Cover for the rear half of a low indoor robot. Datum: floor level midway between the drive wheels, y to the rear.

- Outside: a skirt, top edge 61 mm up, inner face 330 mm from the centre line at the sides and on a 471 mm radius at the end. A flat cuts each corner, its inner face 439 mm from the centre and square to a line 59° from the y axis. The shell tucks in behind it.
- Above: a turning plate, underside at 235 mm. A flat service cover lies on the shell.
- Posts: tops 208 mm up, at x ±290, y 170 and x ±178, y 392.
- Side screws: M4 at y 140, 56 mm up.
- Wheels: 200 mm, axis 100 mm up, moving 6 mm up and 9 mm down; they must pull off sideways.
- Battery: 320 × 130 mm with 12 mm corner radii, centred at y 347, lifts out upward. Its charge port, near the middle, stands out to y 435.
- End: separate panels, 565 mm wide together. One signal light at each rear corner.
- 500 a year.

The shell is a thin, open box 660 mm wide and 500 mm long, and 500 a year do not justify an injection mould that size. I vacuum form it from ABS with a 4 mm wall and rout the openings.

Forming asks for draft and soft corners: every wall leans in by 1.5°, upright corners have 20 mm radii and the top edge 8 mm. The top is at 212 mm, resting on the posts.

Most of the roof is cut away. A rim stays to carry the service cover, and a bay 328 mm wide extends the opening for the battery's rear edge.

The wheel arch has a 108 mm radius, centred 1 mm above the wheel's axis, and is open to the side. A dish round it is only 2.5 mm deep, because its upper slope runs against the draft and a deeper one would lock in the tool. A formed sheet follows the dish on both faces, so the inner face also stands 2.5 mm further in at the arch and slopes out with the dish. Cut from the outside only, the dish would leave 1.5 mm of the 4 mm wall there.

Each rear corner is a flat facet that leans back 16° at the top and holds the light. The panels' opening runs out through the lower edge.

CAD program (CadQuery, mm):

```python
"""Rear shell, drawn with y to the rear.

REAR_POSTS counts y to the front, and shell_posts turns it round. The deck is the service cover.
"""

from math import cos, radians, sin, tan
import cadquery as cq

SIDES = (1, -1)
CLEAR = {3: 3.4, 4: 4.5, 5: 5.5, 6: 6.6, 8: 9}  # clearance holes
BODY_R, HALF_W = 473, 332
FACET_D, FACET_A = 441, 59  # corner facets: distance from the centre, bearing from the long axis
LUG_Y, SHELL_SCREW_Z = 140, 56
SHELL_IN, SHELL_Z, SHELL_T, DRAFT = 2.2, 50, 4, 1.5
DECK_Z, RIM_R, CORNER_R = 212, 8, 20
SEAM_Y, SEAM_GAP = 30, 4
BROW_H, BROW_A = 48, 16  # the leaning facet that carries each light
ARCH_R, DISH_R, DISH_DEPTH = 108, 135, 2.5  # a deeper dish would lock on the forming tool
ARCH_UP = 1
DECK_IN = 28
HATCH_IN = 62
REAR_POSTS = [(s * x, y) for s in SIDES for x, y in ((290, -170), (178, -392))]
LIGHT_LONG, LIGHT_SHORT, LIGHT_H, LIGHT_UP, LIGHT_ALONG = 110, 88, 17, 30, 131
PANEL_HALF = 284
PANEL_DROP, PANEL_CHAMFER = 9, 37  # below the shell's top; upper outer corners
WHEEL_R = 100
BATTERY = (320, 130, 164)


def drill(points, z, d, depth, plane="XY"):
    """Holes down from height z, as a tool to cut with."""
    return cq.Workplane(plane).workplane(offset=z).pushPoints(points).circle(d / 2).extrude(-depth)


def leaning(bearing, distance, z, tilt):
    """A plane that faces outward at a bearing from +y, and leans in by tilt above height z."""
    a, t = radians(bearing), radians(tilt)
    return cq.Plane(
        origin=(distance * sin(a), distance * cos(a), z),
        xDir=(-cos(a), sin(a), 0),
        normal=(sin(a) * cos(t), cos(a) * cos(t), sin(t)),
    )


def outside(plane, offset=0):
    """All that lies outside a plane, as a tool to cut with."""
    return cq.Workplane(plane).workplane(offset=offset).rect(3000, 3000).extrude(1000)


def cone(r0, r1, height):
    """An upright cone with its seam towards -y."""
    return cq.Workplane(obj=cq.Solid.makeCone(r0, r1, height)).rotate((0, 0, 0), (0, 0, 1), -90)


def plan(inset, corner, z, height):
    """The body's outline from above, drawn in by inset, as a prism from height z up."""
    base = cq.Workplane("XY", origin=(0, 0, z))
    outline = base.circle(BODY_R - inset).extrude(height)
    outline = outline.intersect(base.rect(2 * (HALF_W - inset), 2 * BODY_R + 10).extrude(height))
    for s in SIDES:
        facets = base.rect(3 * BODY_R, 2 * (FACET_D - inset)).extrude(height)
        outline = outline.intersect(facets.rotate((0, 0, 0), (0, 0, 1), s * FACET_A))
    return outline.edges("|Z").fillet(corner)


def shell_radius(z, wall=0):
    return BODY_R - SHELL_IN - wall - (z - SHELL_Z) * tan(radians(DRAFT))


def brow(side):
    z = DECK_Z - BROW_H
    return leaning(side * FACET_A, shell_radius(z) - BODY_R + FACET_D, z, BROW_A)


def dish_plane(side, lean=DRAFT):
    """The wheel's centre on the outside of the shell's flank."""
    return leaning(side * 90, shell_radius(WHEEL_R) - BODY_R + HALF_W, WHEEL_R, lean)


def dish(side, wall=0):
    """The dish round a wheel arch, as a tool to cut with; with a wall, for the room inside it."""
    tool = cone(ARCH_R - (DISH_R - ARCH_R) / 4, 2 * DISH_R - ARCH_R, 2.25 * DISH_DEPTH)
    tool = tool.translate((0, 0, -1.25 * DISH_DEPTH - wall))
    return cq.Workplane(obj=tool.val().moved(cq.Location(dish_plane(side))))


def hull(wall, z0, y0):
    """The shell's body from height z0 up and from y0 on; with a wall, the room inside it."""
    top = DECK_Z - wall
    body = cone(shell_radius(z0, wall), shell_radius(top, wall), top - z0).translate((0, 0, z0))
    body = body.cut(outside("XZ", -y0))
    for s in SIDES:
        for bearing, distance in ((90, HALF_W), (FACET_A, FACET_D)):
            body = body.cut(outside(leaning(s * bearing, distance - SHELL_IN - wall, SHELL_Z, DRAFT)))
    body = (
        body.edges()
        .filter(lambda e: e.BoundingBox().zlen > 100 and e.Center().y > 250)
        .fillet(CORNER_R - wall)
    )
    for s in SIDES:
        body = body.cut(outside(brow(s), -wall))
    return body.faces(">Z").edges().filter(lambda e: e.Center().y > y0 + 1).fillet(RIM_R - wall)


def light(side):
    """The opening for a light, through the leaning facet."""
    a, b, h = LIGHT_LONG / 2, LIGHT_SHORT / 2, LIGHT_H / 2
    plane = brow(side)
    return (
        cq.Workplane(plane)
        .workplane(offset=1)
        .center(side * LIGHT_ALONG, LIGHT_UP)
        .polyline([(-b, -h), (b, -h), (a, h), (-a, h)])
        .close()
        .extrude(-(SHELL_T + 2))
        .edges(cq.selectors.ParallelDirSelector(plane.zDir))
        .fillet(2.5)
    )


def panel_opening():
    """The opening that takes all of the end's panels."""
    x, z0, z1, cut = PANEL_HALF, SHELL_Z - 5, DECK_Z - PANEL_DROP, PANEL_CHAMFER
    return (
        cq.Workplane("XZ", origin=(0, 340, 0))
        .polyline([(-x, z0), (x, z0), (x, z1 - cut), (x - cut, z1), (cut - x, z1), (-x, z1 - cut)])
        .close()
        .extrude(-150)
        .edges("|Y")
        .fillet(6)
    )


def hatch():
    """The openings in the shell's top."""
    z, height = DECK_Z - 10, 60
    base = cq.Workplane("XY", origin=(0, 0, z))
    bay = (
        base.circle(BODY_R - DECK_IN - 4)
        .extrude(height)
        .intersect(base.rect(BATTERY[0] + 8, 2 * BODY_R).extrude(height))  # the battery lifts out here, with plate and deck off
        .edges("|Z")
        .fillet(6)
    )
    return bay.union(plan(HATCH_IN, 30, z, height))


shell_posts = [(-x, -y) for x, y in REAR_POSTS]
y0 = SEAM_GAP / 2 - SEAM_Y

# the inner face follows the dishes, as a formed sheet does
room = hull(SHELL_T, SHELL_Z - 10, y0 - 20)
for s in SIDES:
    room = room.cut(dish(s, SHELL_T))

shell = (
    hull(0, SHELL_Z, y0)
    .cut(room)
    .cut(hatch())
    .cut(drill(shell_posts, DECK_Z + 1, CLEAR[5], SHELL_T + 2))
    .cut(panel_opening())
)
for s in SIDES:
    shell = (
        shell.cut(light(s))
        .cut(dish(s))
        .cut(drill([(0, ARCH_UP)], 10, 2 * ARCH_R, 30, dish_plane(s, -DRAFT)))
        .cut(drill([(s * LUG_Y, SHELL_SCREW_Z - WHEEL_R)], 1, CLEAR[4], SHELL_T + 3, dish_plane(s)))
    )

result = shell
```
